- A pool cleaner is kept upright by a sealed hollow float, made as two halves. This is the half that plugs onto the cleaner's arm.
- Datum: the plane where the halves meet; the float's axis is the arm's axis.
- The other half is 67 across at the joint with a 4.5 wall, and has a rim 0.7 proud. It is HDPE.
- The arm's end comes to 31 from the datum. It is round, 11.0 across there and 0.022 thicker per mm outward. It has a groove 0.45 deep at 4 from its end, and a 2 mm slit 18 long, so it can spring.
- The arm's gusset starts 70 from the datum.
- This half should lift about 0.9 N.
- Depth to 3 m; sun and chlorine. It must never leak.
- 100,000 a year.

A leak would sink the float, so the arm's socket is blind: 27 deep, 1 more than the arm goes in, inside a boss that closes behind it. A low bead in the socket, 0.26 proud, springs into the arm's groove, and the half snaps on without a screw through the wall.

HDPE is lighter than water and welds well on a hot plate to the other half. The joint is one flat land about 5 wide, with nothing proud of it, and the raised rim gives the welder's nest a grip.

The dome is 57 long, which clears the arm's gusset by 13. It displaces about 145 cm³ and weighs about 50 g, so it lifts (145 − 50) × 0.00981 = 0.93 N. The 4.5 wall is set by that lift and by the weld. Pressure hardly matters: at 3 m it causes 0.03 × 33.5 / 4.5 = 0.2 MPa. The tool opens along the axis, with a pin for the socket.

The model, in build123d:

```python
"""Float front."""

import math
from build123d import *

DRAFT = 1.0  # degrees, on moulded walls
LEAN = math.tan(math.radians(DRAFT))
CORE_LEAN = 0.011  # 0.6 degrees, on long cores
PIPE_X = -96
ARM_D = 11
ARM_L = 60
ARM_GROOVE_AT = 4
FLOAT_X = -187
FLOAT_L = 114
FLOAT_D = 67
FLOAT_WALL = 4.5


def outline(points, plane=Plane.XY):
    """A polygon; a corner (u, v, radius) is rounded."""
    with BuildSketch(plane) as sketch:
        corners = [p[:2] for p in points]
        area = sum(a[0] * b[1] - a[1] * b[0] for a, b in zip(corners, corners[1:] + corners[:1]))
        Polygon(*(corners if area > 0 else corners[::-1]), align=None)
        for u, v, radius in (p for p in points if len(p) == 3):
            fillet(sketch.vertices().sort_by_distance((u, v, 0))[0], radius)
    return sketch.sketch


def turned(points, plane=Plane.XY):
    """The profile (radius, height) revolved about the plane's z."""
    with BuildPart() as solid:
        revolve(outline(points, Plane.XZ), Axis.Z)
    return solid.part.moved(plane.location)


def peg(x, y, z0, z1, d, lean=LEAN):
    """An upright boss or hole, d across at z0, that narrows toward z1."""
    return turned([(0, z0), (d / 2, z0), (d / 2 - lean * abs(z1 - z0), z1), (0, z1)], Plane((x, y, 0)))


def arm_radius(from_end):
    return ARM_D / 2 + from_end * CORE_LEAN


def float_dome(inset):
    """Half of the float, from its seam on z = 0 to its flat end."""
    r, length = FLOAT_D / 2 - inset, FLOAT_L / 2 - inset
    side = [(r * f, length * t) for f, t in ((1, 0), (0.972, 0.25), (0.895, 0.5), (0.745, 0.75), (0.56, 0.91), (0.32, 1))]
    with BuildPart() as dome:
        with BuildSketch(Plane.XZ):
            with BuildLine():
                Spline(*side, tangents=[(-0.03, 1), (-1, 0.35)])
                Polyline(side[-1], (0, length), (0, 0), side[0])
            make_face()
        revolve(axis=Axis.Z)
    return dome.part


FLOAT_SOCKET = FLOAT_L / 2 - (PIPE_X - ARM_L - FLOAT_X)  # how deep the arm goes in


def float_half():
    # The halves are butt-welded on a hot plate, so each ends in one flat land, 5 wide, with nothing standing proud of it.
    # The welder's nests hold them by the seam's flange. The 0.5 that melts off each land is not taken off
    r = FLOAT_D / 2
    with BuildPart() as half:
        add(float_dome(0))
        add(turned([(r - 1, 0), (r + 0.7, 0), (r + 0.7, 0.6), (r - 1, 2.6)]))  # the raised seam
        add(float_dome(FLOAT_WALL), mode=Mode.SUBTRACT)
    return half.part


end = FLOAT_L / 2
socket = [(-1, 0.04), (ARM_GROOVE_AT - 0.7, 0.04), (ARM_GROOVE_AT - 0.3, 0.3), (ARM_GROOVE_AT + 0.3, 0.3), (ARM_GROOVE_AT + 1.2, 0.04), (FLOAT_SOCKET - 1, 0.04), (FLOAT_SOCKET, -0.8)]  # from the arm's end, how tight
with BuildPart() as half:
    add(float_half())
    add(peg(0, 0, end - 1, end - FLOAT_SOCKET - FLOAT_WALL - 1, ARM_D + 8))
    add(turned([(0, end - FLOAT_SOCKET - 1), *((arm_radius(at) - tight, end - FLOAT_SOCKET + at) for at, tight in socket), (0, end)]), mode=Mode.SUBTRACT)

result = half.part
```
